- Joins the drive block of a vibrating parts track to four feet on a machine table.
- Datum: the plate's centre; X across the track, Y along it.
- Above: a steel block 58 wide across X, with M6 threads 12 deep in its underside at X 15 and -15, Y 28 and -28.
- Below: four round feet, 25 in diameter and 20 or 29 high, at X 35 and -35, Y 30 and -30. M6 screws rise through table and feet and stand 10 or 11 mm above the feet.
- Load: about 100 N to and fro along Y at 50 Hz, some 150 mm above the plate. It must not rock or work loose.
- The drive is put together on the bench and then set on its feet from above.
- Needed: 24 a year, in a dry workshop.

The block is narrower than the stance it needs, and its screws can't be reached once it stands on the table. A separate plate solves both: it is screwed to the block from below on the bench, and the screws through the feet then pull it down.

I cut it from 10 mm S235 by laser, 98 x 88 with 10 mm corners, so each foot lies 1.5 mm inside the edge. The holes are made in a jig. Four are 6.6 mm clearance for the block; four are M6 threads for the feet, right through, which gives the screws 10 mm of grip. These threads lie outside the block, so a screw that comes through touches nothing.

The shake tips the plate with 100 N x 150 mm = 15 N m. Over feet 60 apart that is 125 N a screw, small beside an M6 screw's preload.

The part in OpenSCAD (millimetres):

```openscad
// Vibrator plate.

$fn = 96;

eps = 0.01;

track_feet = [for (x = [-35, 35], y = [-30, 30]) [x, y]];
vibrator_plate = [98, 88];
vibrator_plate_t = 10;
vibrator_roots = [for (x = [-15, 15], y = [-28, 28]) [x, y]];
corner_r = 10;
tapped_d = 6;       // M6 thread
clearance_d = 6.6;  // M6 clearance


module rounded_plate(size, t, r) {
    linear_extrude(t)
        offset(r = r)
            square([size[0] - 2 * r, size[1] - 2 * r], center = true);
}


// A round hole through the plate at each point.
module bore(points, d, depth) {
    for (p = points)
        translate([p[0], p[1], -eps])
            cylinder(d = d, h = depth + 2 * eps);
}


difference() {
    rounded_plate(vibrator_plate, vibrator_plate_t, corner_r);
    bore(track_feet, tapped_d, vibrator_plate_t);
    bore(vibrator_roots, clearance_d, vibrator_plate_t);
}
```
